This leadscrew moves a jig grinder's cross slide by handwheel. Distances in mm along its axis, from the face where its bearing housing seats; plus is toward the operator.
- Bronze nut, 60 long, 29° thread 28 x 2.54; its middle travels from -211.5 to -478.5.
- The trough round the screw ends at -555.
- Two 7204 bearings (20 x 47 x 14) from -16 to 12, then a lock nut M20 x 1 to 21. They alone support the screw, besides the nut.
- Dial sleeve, bore 18, from 21 to 72; handwheel hub, bore 18, from 72 to 112. Both must turn with the screw, by 6 x 6 keying.
- Handwheel nut M16 x 1.5 beyond 112.
- Thrust up to 500 N either way (estimate).
- Sparing oil, some grinding dust, one or two shifts.
- 120 a year.

The screw must move the slide 2.54 mm a turn for years of dusty use. It is turned and threaded between centres from nitriding steel 31CrMoV9. Nitriding hardens the flanks with little distortion; the bearing journal is ground afterwards.

The thread ends at -530, 21.5 mm past the nut at full travel and 25 mm short of the trough's end. Toward the bearings it runs out into a 24 mm neck, which gives the threading tool room. A 28 mm collar follows, and its shoulder at -16 takes the thrust of the bearing pair.

Stretch matters more than strength. With a root of about 25 mm, 500 N over 462 mm gives 500 x 462 / (206,000 x 491) = 0.0023 mm.

One 28 mm key seat spans 63 to 91, across the joint at 72, so a single key drives both sleeve and hub. The 18 mm seat stops at 107, 5 mm inside the hub, so that the nut clamps the hub and not the shaft's shoulder.

CAD program (CadQuery, mm):

```python
"""Cross screw."""

import cadquery as cq

SCREW_D = 28
Y_SCREW_L = 530
THREAD_END = -66
SHOULDER_Z = -16
HUB_Z = (72, 112)
KEY_Z = 77
SCREW_END = 123
LOCK_NUT_Z = (12, 21)
LOCK_PITCH = 1
HUB_BORE = 18
JOURNAL_D = 20
END_THREAD = 16
FINE = 1.5
SLIP = 0.03
HANDWHEEL_KEY = (6, 28, 3.5, 2.8)

length = Y_SCREW_L

r, neck, seat, hub = SCREW_D / 2, SCREW_D / 2 - 2, JOURNAL_D / 2, (HUB_BORE - SLIP) / 2
end_r = END_THREAD / 2
lock_depth, end_depth = 0.75 * LOCK_PITCH, 0.75 * FINE
lock_start, lock_end = LOCK_NUT_Z[0] - 2, LOCK_NUT_Z[1] - 0.5
lock_relief = lock_start + max(2 * LOCK_PITCH, 2)
hub_end = HUB_Z[1] - 5
end_relief = hub_end + max(2 * FINE, 2)

# 10 threads an inch; shaft seat 7204
part = (
    cq.Workplane("XZ")
    .moveTo(0, -length)
    .lineTo(r - 2, -length)
    .lineTo(r, -length + 2)
    .lineTo(r, THREAD_END - 2)
    .lineTo(neck, THREAD_END)
    .lineTo(neck, THREAD_END + 7)
    .tangentArcPoint((neck + 1, THREAD_END + 8), relative=False)
    .lineTo(r - 0.5, THREAD_END + 8)
    .lineTo(r, THREAD_END + 8.5)
    .lineTo(r, SHOULDER_Z - 0.5)
    .lineTo(r - 0.5, SHOULDER_Z)
    .lineTo(seat, SHOULDER_Z)
    # lock nut thread and its relief
    .lineTo(seat, lock_start)
    .lineTo(seat - lock_depth, lock_start)
    .lineTo(seat - lock_depth, lock_relief)
    .lineTo(seat, lock_relief + lock_depth)
    .lineTo(seat, lock_end - lock_depth)
    .lineTo(seat - lock_depth, lock_end)
    # handwheel seat
    .lineTo(hub, lock_end)
    .lineTo(hub, hub_end - 1)
    .lineTo(hub - 1, hub_end)
    # end thread and its relief
    .lineTo(end_r - end_depth, hub_end)
    .lineTo(end_r - end_depth, end_relief)
    .lineTo(end_r, end_relief + end_depth)
    .lineTo(end_r, SCREW_END - end_depth)
    .lineTo(end_r - end_depth, SCREW_END)
    .lineTo(0, SCREW_END)
    .close()
    .revolve(360, (0, 0, 0), (0, 1, 0))
)

# keyed shaft 18
key_width, key_length, key_depth, _ = HANDWHEEL_KEY
key_slot = (
    cq.Workplane(cq.Plane((HUB_BORE / 2 - key_depth, 0, KEY_Z), (0, 0, 1), (1, 0, 0)))
    .slot2D(key_length, key_width)
    .extrude(key_width)
)

result = part.cut(key_slot)
```
